Holds a camera window and two lamps in the domed nose of an underwater vehicle. Datum: the dome's centre and the hull's axis.
- Dome: aluminium, outside radius 125. Its round opening points 19° above the hull's axis: bored 118.2 down to a ledge 107.5 mm from the centre, then 112.2 through. The joint is permanent and watertight.
- Window, 40 across and 12 thick, sealed at its back: axis parallel to the hull's and 47 mm above it.
- Its retainer, 68 across and 4 thick, has its front 94 mm ahead of the centre, and four M3 screws on radius 29 at 45°.
- A 14 mm lens looks through from behind.
- Lamps 10 x 18 with their own O-rings, 27.5 mm to each side, backs toward the hull; leads of 2.4 mm.
- View and light must be open, above all sideways.
- Seawater at 3.0 MPa.
- Make 20 a year.

The window looks straight ahead while the dome's wall slopes, so the part must be thick and its pocket oblique. I turn a round 6061-T6 plug on the opening's own axis, with a face that continues the dome. Being round, it can be welded in at any angle; the port is milled afterwards, true to the hull, and then hard anodised. Weld distortion so never reaches the sealing faces.

A lip of radius 59 rests on the shell's ledge. The sea's 33 kN press it there at about 31 MPa.

The pocket steps from the retainer's seat to a window bore of 40.3 and an opening of 28, which leaves a 6 mm ledge, at least 8 mm thick. Each lamp has a bore with a 30° lead-in for its O-ring and a 6 mm hole for its lead.

In front, the recess flares 56° to the sides and 16° up and down. Its edge stays over 6 mm inside the lip's 59 mm radius, clear of the weld.

The model, in CadQuery:

```python
"""Nose collar. The origin is the dome's centre; Z is the opening's axis, 19 degrees above the hull's, and X lies across the hull. The port is cut along the hull's axis after welding, set from the dome's open rear rim and the slot in it that fixes its angle on the hull. The flare runs into the retainer's seat without a step."""

from math import cos, radians, sin, sqrt, tan
import cadquery as cq

PITCH = {2: 0.4, 3: 0.5, 4: 0.7, 5: 0.8, 6: 1, 8: 1.25, 10: 1.5}
EDGE_BREAK = 0.3  # on cut edges that a hand or a lead meets
HULL_R = 125
FRONT_DOME = 210
PORT_UP, PORT_AT, PORT_R = 47, 304, 34
FLARE_WIDE, FLARE_HIGH, FLARE = 56, 16, 33  # the recess opens more to the sides than up and down
COLLAR_TILT, COLLAR_R, COLLAR_LIP_R, COLLAR_BACK_R = 19, 56, 59, 46  # a round plug on a radius of the dome
COLLAR_SEAT, COLLAR_WAIST, COLLAR_BACK = 107.5, 96, 74  # from the dome's centre
RETAINER = 4
RETAINER_SCREW_R = 29
RETAINER_THREAD = 7
RETAINER_ANGLES = range(45, 360, 90)
WINDOW_R, WINDOW, OPENING_R = 20, 12, 14
WINDOW_FLOAT = 0.1  # the O-ring holds the window against its retainer until the sea seats it
LAMP_Y = 27.5
LAMP_D = 10
LAMP = 18
LAMP_WAY = 6
SEAL_LEAD_IN = (0.5, 30)


def polar(r, angle):
    return r * cos(radians(angle)), r * sin(radians(angle))


def core_depth(size, thread):
    return thread + 2.5 * PITCH[size]


def flare_axes(rise):
    return [PORT_R + 0.1 + rise * tan(radians(angle)) for angle in (FLARE_WIDE, FLARE_HIGH)]


def make_collar_blank():
    """About the dome's centre. Its lip lies on a seat in the shell, and it is round, so that it is welded in any way round."""
    return (
        cq.Workplane("XZ")
        .moveTo(0, COLLAR_BACK)
        .lineTo(COLLAR_BACK_R, COLLAR_BACK)
        .lineTo(COLLAR_R, COLLAR_WAIST)
        .lineTo(COLLAR_R, COLLAR_SEAT)
        .lineTo(COLLAR_LIP_R, COLLAR_SEAT)
        .lineTo(COLLAR_LIP_R, sqrt(HULL_R**2 - COLLAR_LIP_R**2))
        .threePointArc(polar(HULL_R, 75), (0, HULL_R))
        .close()
        .revolve(360, (0, 0), (0, 1))
    )


LAMPS = [(side * LAMP_Y, 0) for side in (-1, 1)]

face = cq.Workplane(
    cq.Plane(cq.Location((0, 0, 0), (1, 0, 0), COLLAR_TILT) * cq.Location((0, PORT_UP, PORT_AT - FRONT_DOME)))
)
seat = face.workplane(offset=-RETAINER)

flare = (
    face.ellipse(*flare_axes(0))
    .workplane(offset=FLARE)
    .ellipse(*flare_axes(FLARE))
    .loft(ruled=True, combine=False)
)
part = (
    make_collar_blank()
    .cut(flare)
    .edges()
    .filter(lambda edge: edge.geomType() == "BSPLINE" and abs(edge.positionAt(0.5).Length - HULL_R) < 0.01)
    .chamfer(EDGE_BREAK)
)

part = part.copyWorkplane(face.workplane(offset=1)).hole(2 * PORT_R + 0.4, RETAINER + 1)
part = part.copyWorkplane(seat).cboreHole(2 * OPENING_R, 2 * WINDOW_R + 0.3, WINDOW + WINDOW_FLOAT, 40)

wider, angle = SEAL_LEAD_IN
part = (
    part.copyWorkplane(seat)
    .pushPoints(LAMPS)
    .cskHole(LAMP_D, LAMP_D + 2 * wider, 2 * angle, LAMP + WINDOW_FLOAT)
)
part = part.copyWorkplane(seat).pushPoints(LAMPS).hole(LAMP_WAY, 40)

part = (
    part.copyWorkplane(seat)
    .pushPoints([polar(RETAINER_SCREW_R, a) for a in RETAINER_ANGLES])
    .cboreHole(3 - PITCH[3], 3, RETAINER_THREAD, core_depth(3, RETAINER_THREAD))
)

result = part
```
